Shaft of a 750 W servo motor. Positions in mm from the mounting face, rearward positive.

- Output: 19 mm h6 from -35, with a parallel key 6 x 6 x 25 mm at the tip.
- Seal lip at about 0.3, for a 20 mm shaft. It is already in place when the shaft comes through from the rear.
- Front bearing: bore 20, from 4.5 to 16.5.
- Rotor core with its end plates: bore 21.94, from 20.5 to 68.5, fitted from the rear.
- Rear bearing: bore 15, from 83.5 to 94.5, secured against coming off by a 1 mm circlip.
- Encoder hub: bore 8 mm, front face at 97.5, 7.5 mm deep, fixed by an M3 set screw 3.8 mm from that face.
- Loads: 343 N across the tip, 98 N axially, 7.2 N m peak, 3000 rpm.
- 20,000 a year.

Core and rear bearing come on from the rear and the front bearing from the front, so the diameters fall both ways from one collar. The collar is 24.5 mm, and both the front bearing and the core stop against it.

With 343 N at the tip, bending peaks in the middle of the front bearing at 343 x 0.0455 = 15.6 N m. At the 19.4 mm grinding relief it is still 14.7 N m, or some 21 MPa, which plain C45 carries easily.

It is turned from bar, from both ends against a centre. The 22 mm core seat is knurled and its crests ground, giving a 0.06 mm press fit that holds the torque without a second key. Behind it the shaft drops to 20 mm, so the core slides on freely until its seat.

The journals are ground 0.01 mm over the bearings' nominal bores at most. A 20° cone from 19 to 20 mm leads the seal's lip on, and the keyway, lying in the smaller diameter, passes it without cutting. The 7.98 mm stub has a flat for the set screw.

The model, in FreeCAD:

```python
"""Shaft."""

import math
import FreeCAD as App
import Part
from FreeCAD import Vector

WAVE_Z = 3
WAVE_GAP = 1.5
FRONT_BEARING, REAR_BEARING = (20, 42, 12, 27), (15, 35, 11, 21.4)
FRONT_BEARING_Z, REAR_BEARING_Z = WAVE_Z + WAVE_GAP, 83.5
JOURNAL_GRIP = 0.01
SHEETS = 125
SHEET_T = 0.35
VARNISH = 0.01
STACK_Z, STACK_L = 22, SHEETS * (SHEET_T + VARNISH)
CORE_SEAT = 22
BALANCE_T = 1.52
SHAFT_D, SHAFT_OUT = 19, 35  # h6
KEY_W = 6
KEYWAY_W = 5.98
KEY_L = 25
KEY_FLOOR = 6
CENTRE_D, CENTRE_MOUTH, CENTRE_DEPTH = 1.6, 3.35, 3.4  # DIN 332 A centre holes
COLLAR_D, NECK_D, STUB_D, STUB_Z, STUB_L = 24.5, 20, 8, 97.5, 7
STUB_FLAT, STUB_FLAT_L = 3.5, 5.5  # for the hub's set screw, measured from the axis
CLIP_GROOVE_D, CLIP_GROOVE_W = 14.3, 1.1  # DIN 471 groove
RELIEF_W, RELIEF_DEPTH = 1.5, 0.3  # grinding reliefs
HUB_PLAY = 0.02


def outline(points):
    """A face through corners (u, v)."""
    corners = [Vector(u, 0, v) for u, v in points]
    return Part.Face(Part.makePolygon(corners + corners[:1]))


FRONT_JOURNAL, REAR_JOURNAL = FRONT_BEARING[0] + JOURNAL_GRIP, REAR_BEARING[0] + JOURNAL_GRIP
COLLAR_Z, CORE_Z, NECK_Z = FRONT_BEARING_Z + FRONT_BEARING[2], STACK_Z - BALANCE_T, STACK_Z + STACK_L + 2.5
CLIP_Z, SHAFT_END = REAR_BEARING_Z + REAR_BEARING[2], STUB_Z + STUB_L
SHAFT_FRONT = [(SHAFT_D / 2 - 0.4, -SHAFT_OUT), (SHAFT_D / 2, 0.4 - SHAFT_OUT), (SHAFT_D / 2, -2.6), (FRONT_JOURNAL / 2, -1.2),
               (FRONT_JOURNAL / 2, COLLAR_Z), (COLLAR_D / 2 - 0.3, COLLAR_Z), (COLLAR_D / 2, COLLAR_Z + 0.3), (COLLAR_D / 2, CORE_Z)]
SHAFT_REAR = [((STUB_D - HUB_PLAY) / 2 - 0.4, SHAFT_END), ((STUB_D - HUB_PLAY) / 2, SHAFT_END - 0.4), ((STUB_D - HUB_PLAY) / 2, STUB_Z),
              (REAR_JOURNAL / 2 - 0.4, STUB_Z), (REAR_JOURNAL / 2, STUB_Z - 0.4), (REAR_JOURNAL / 2, REAR_BEARING_Z), (NECK_D / 2, REAR_BEARING_Z),
              (NECK_D / 2, NECK_Z + 1.7), (CORE_SEAT / 2, NECK_Z), (CORE_SEAT / 2, CORE_Z)]
SHAFT_GROOVES = [(FRONT_BEARING[0] - 2 * RELIEF_DEPTH, COLLAR_Z - RELIEF_W, RELIEF_W), (REAR_BEARING[0] - 2 * RELIEF_DEPTH, REAR_BEARING_Z, RELIEF_W),
                 (CLIP_GROOVE_D, CLIP_Z, CLIP_GROOVE_W)]


def key_outline(z, y, width, past=0):
    """Square at z, round at the far end."""
    end = z + KEY_L - KEY_W / 2
    a, b = Vector(-width / 2, y, z - past), Vector(-width / 2, y, end)
    c, d = Vector(width / 2, y, end), Vector(width / 2, y, z - past)
    tip = Vector(0, y, end + width / 2)
    return Part.Face(Part.Wire([
        Part.LineSegment(a, b).toShape(),
        Part.Arc(b, tip, c).toShape(),
        Part.LineSegment(c, d).toShape(),
        Part.LineSegment(d, a).toShape(),
    ]))


cone = (CENTRE_MOUTH - CENTRE_D) / 2 * math.sqrt(3)
centre = [(0, CENTRE_DEPTH + 0.48), (CENTRE_D / 2, CENTRE_DEPTH), (CENTRE_D / 2, cone), (CENTRE_MOUTH / 2, 0)]
profile = outline([*[(r, z - SHAFT_OUT) for r, z in centre], *SHAFT_FRONT, *SHAFT_REAR[::-1], *[(r, SHAFT_END - z) for r, z in centre[::-1]]])
shaft = profile.revolve(Vector(0, 0, 0), Vector(0, 0, 1), 360)
for root, z, width in SHAFT_GROOVES:
    groove = outline([(root / 2, z), (COLLAR_D, z), (COLLAR_D, z + width), (root / 2, z + width)])
    shaft = shaft.cut(groove.revolve(Vector(0, 0, 0), Vector(0, 0, 1), 360))
shaft = shaft.cut(key_outline(-SHAFT_OUT, KEY_FLOOR, KEYWAY_W, past=1).extrude(Vector(0, KEY_W, 0)))
shaft = shaft.cut(Part.makeBox(STUB_D, 1, STUB_FLAT_L, Vector(-STUB_D / 2, STUB_FLAT, SHAFT_END - STUB_FLAT_L)))

result = shaft.removeSplitter()
Part.show(result)
```
